At the tip of a telescopic boom, two wide-set nose plates carry the load head. The inner boom is narrower, and this part fills the gap on each side. It also gives the telescope cylinder its front anchorage.

Datum is the cylinder pin, 30 mm in diameter; x towards the tip, y up. The boom's sides are 80 mm apart, the nose plates' inner faces 100. The boom tube spans y 81 to 231, its corners are rounded to 12 mm, and its end is cut on a slant from x 173 at the bottom to x 71 at the top. Beside the tube, the nose plates begin at x 61 at the bottom and x 53 at the top, and go on past the tip.

The cylinder pushes 31 kN and the head bends the joint with about 6 kN m, both shared by the two sides. With the boom drawn in, the outer boom's collar stops 38 mm behind the pin. Outdoors; 400 a year.

The gap is (100 - 80) / 2 = 10 mm, so 10 mm S355 plate fills it without machining. The pin then bears 15,500 / (30 x 10) = 52 MPa in each packer, and no separate lug is needed.

The laser-cut outline serves the welds. The rear edge of the upper part lies at x 22, so a strip more than 30 mm wide stays uncovered behind the nose plate for the fillet between them. The top stops at y 219, 12 mm below the tube's top, just where the flat side ends and the rounded corner begins. Over its first 4 mm the corner falls back only 0.7 mm, which still gives the weld to the boom a footing. The front edge runs parallel to the slanted tube end, a few millimetres behind it, for the same reason.

Below the tube the plate narrows to an eye of 30 mm radius around the pin. That leaves 15 mm of metal round the hole, and 8 mm to the collar. The hole is drawn at its finished 30 mm; the laser cuts it to 28 mm, and it is bored and reamed in line after welding.

The part in OpenSCAD (millimetres):

```openscad
// Nose packer. The origin is the boom's pivot; the cylinder pin, the brief's datum, lies at (1418, 44).

$fn = 180;
eps = 0.01;

plate_t = 10;
pin_d = 30;
reach_eye = [1418, 44];
packer = [[reach_eye, 30], [1520, 40, 60], [1585, 125, 10], [1492, 263, 10], [1440, 263, 10], [1440, 110, 30]];

function unit(v) = v / norm(v);
function spot(c) = is_list(c[0]) ? c[0] : [c[0], c[1]];

// Centre and radius of a corner's arc; the radius is negative at an inner corner.
function round_at(corners, k) =
    let (n = len(corners), c = corners[k], p = spot(c))
    is_list(c[0]) ? [p, c[1]] :
    let (
        back = unit(spot(corners[(k + n - 1) % n]) - p),
        on = unit(spot(corners[(k + 1) % n]) - p),
        centre = p + unit(back + on) * c[2] / (norm(back - on) / 2)
    )
    [centre, sign(cross(on, back)) * c[2]];

// Direction of the outward normal of the line tangent to arcs a and b.
function normal_angle(a, b) =
    let (d = b[0] - a[0])
    atan2(d.y, d.x) + acos((b[1] - a[1]) / norm(d)) + 180;

// A flat face of straights and tangent arcs through corners, listed anticlockwise.
module outline(corners) {
    n = len(corners);
    rounds = [for (k = [0 : n - 1]) round_at(corners, k)];
    normals = [for (k = [0 : n - 1]) normal_angle(rounds[k], rounds[(k + 1) % n])];
    polygon([
        for (k = [0 : n - 1])
            let (
                start = normals[(k + n - 1) % n],
                turn = (normals[k] - start + 900) % 360 - 180,
                steps = max(1, ceil(abs(turn) * $fn / 360))
            )
            for (i = [0 : steps])
                let (a = start + turn * i / steps)
                rounds[k][0] + rounds[k][1] * [cos(a), sin(a)]
    ]);
}

module nose_packer() {
    difference() {
        linear_extrude(plate_t) outline(packer);
        translate([reach_eye.x, reach_eye.y, -eps])
            cylinder(d = pin_d, h = plate_t + 2 * eps);
    }
}

nose_packer();
```
